- Keeps the front winding heads of a 400 V motor off all metal. The flange goes on later, and nobody can see in.
- All z from the motor's mounting face, rearward.
- Heads: radius 29.1 to 41.5, from z = 19.8 back to the core's face at z = 36. From z = 32.7 back, the coils' legs and their slot wedges come in to radius 26.1.
- Core: steel, flat front face, reaching radius 44.
- Housing bore: 87 across.
- Flange: a rim ends at z = 17.5; a hub enters the heads, 53.7 across at z = 17.8 and 53.1 at its end, z = 29.5.
- The rotor, 49 across, passes through the middle during assembly.
- Class F heat, 155 °C; no load but handling and vibration.
- One per motor, 6,000 a year.

The heads need cover on three sides: outside, front and inside. That makes a ring-shaped trough, open to the rear, which pulls straight from a mould. PPS with 40% glass keeps its shape at 155 °C and fills a 1 mm wall.

The outer wall is 86.8 across at the core, 0.1 mm clear of the housing all round, and its end is glued to the core's face. The front wall lies at z = 17.8 to 18.8, between flange rim and heads. The inner wall runs to z = 31, past the end of the hub, so the hub's side never faces bare winding. Its bore is 54.6 at that end and keeps at least 0.6 mm from the hub, which also leaves the rotor free to pass. The hub's end does face the coils' legs, but across 3.2 mm of air (32.7 - 29.5), which is enough at 400 V.

Both walls have 0.6° of draft, and rounded corners lead the hub in when the flange goes on blind. The gate is at the outer rim and is trimmed flush: a stub would foul the housing, 0.1 mm away, or hold the rim off the core.

The part in CadQuery (millimetres):

```python
"""Winding guard."""

from math import radians, tan
import cadquery as cq

STACK_Z = 36
GUARD_D, GUARD_BORE, GUARD_T, GUARD_DRAFT = 86.8, 54.6, 1, 0.6  # the winding guard keeps the front heads off flange and housing
GUARD_Z, GUARD_LIP_Z = 17.8, 31


def slope(length, angle):
    return length * tan(radians(angle))


rim, lip, floor = GUARD_D / 2, GUARD_BORE / 2, GUARD_Z + GUARD_T
outer, inner = rim - slope(STACK_Z - GUARD_Z, GUARD_DRAFT), lip + slope(GUARD_LIP_Z - GUARD_Z, GUARD_DRAFT)
guard = (
    cq.Workplane("XZ")
    .polyline([
        (lip, GUARD_LIP_Z), (inner, GUARD_Z), (outer, GUARD_Z), (rim, STACK_Z), (rim - GUARD_T, STACK_Z),
        (outer - GUARD_T, floor), (inner + GUARD_T, floor), (lip + GUARD_T, GUARD_LIP_Z),
    ])
    .close()
    .revolve(360, (0, 0, 0), (0, 1, 0))
)
guard = guard.faces(cq.selectors.NearestToPointSelector((0, 0, floor))).edges().fillet(GUARD_T)
guard = guard.faces("<Z").edges().fillet(2 * GUARD_T)

result = guard
```
